- One of a pair of bars that carry a battery inside a dry underwater hull.
- Spans 684 mm between two end plates. Each plate has a countersunk M4 x 12 screw on the bar's axis, reaching 7.5 into the bar.
- The battery, 4.7 kg and 540 long, rests along the top on adhesive strips 10 wide, shared equally by the pair. It lies from 140 to 680 from the bars' aft end.
- A stop behind the battery is held by one upright M4 screw in each bar, 108 from the aft end.
- Two loose frames slide over the bars through openings 10.5 square.
- On the bench the rack may be held by its end plates alone; sag under 3 mm is acceptable.
- 80 a year.

The frames' openings and the strips both point to 10 mm square bar, which is a stock size. So the rail is just sawn to 684 and drilled.

The worst case is the bench, held only by the ends. Each bar then carries 23 N, spread from 140 to 680 from its aft end. The aft end takes 23 x 274 / 684 = 9.2 N, and the bending peaks 356 from there, at 9.2 x (140 + 216 / 2) = 2.3 N m, which is 14 MPa. The bar sags about 1.9 mm, and 0.1 more under its own weight. That is within the 3 allowed.

Both ends are tapped M4 on the axis, 8.7 deep, so the end screws don't bottom. A 4 mm thread in a 10 mm bar leaves 3 on every side. The stop's hole is tapped right through at 108 from the aft end, so chips fall out and its depth doesn't matter.

6061-T6 keeps it light and holds the threads. It stays bare, since it lives in the dry.

The model, in CadQuery:

```python
"""Lower rail."""

from math import radians, tan
import cadquery as cq

BULKHEAD_BAND = 5
CONE_END = 275  # where the hull's tail cone ends, from the hull's aft end
REAR_X = CONE_END + BULKHEAD_BAND
PLATE_FORE = 8
DISC_T = 4.76
RAIL = 10
RAIL_LONG = 684
DISC_X = REAR_X + PLATE_FORE
RAIL_X = DISC_X + DISC_T
RACK_END = RAIL_X + RAIL_LONG
BATTERY = (540, 72, 60)
CUSHION_SEAT = 4
BATTERY_X = RACK_END - CUSHION_SEAT - BATTERY[0]
STOP_X = BATTERY_X - CUSHION_SEAT
STOP_SCREW = 28
M4_BLIND = dict(d=3.3, depth=9.8, tap=4, tap_depth=8.7)


def tapped_blind(d, depth, tap, tap_depth):
    """A blind tapped hole with a drill point, running along +x from the origin."""
    r, top = d / 2, 1
    return (
        cq.Workplane("XY")
        .moveTo(-top, 0)
        .lineTo(-top, tap / 2)
        .lineTo(tap_depth, tap / 2)
        .lineTo(tap_depth, r)
        .lineTo(depth, r)
        .lineTo(depth + r * tan(radians(31)), 0)
        .close()
        .revolve(360, (0, 0), (1, 0))
    )


end_hole = tapped_blind(**M4_BLIND)

result = (
    cq.Workplane("YZ")
    .rect(RAIL, RAIL)
    .extrude(RAIL_LONG)
    .cut(end_hole)
    .cut(end_hole.mirror("YZ").translate((RAIL_LONG, 0, 0)))
    .faces(">Z")
    .workplane(origin=(STOP_X - STOP_SCREW - RAIL_X, 0, 0))
    .hole(M4_BLIND["tap"])
)
```
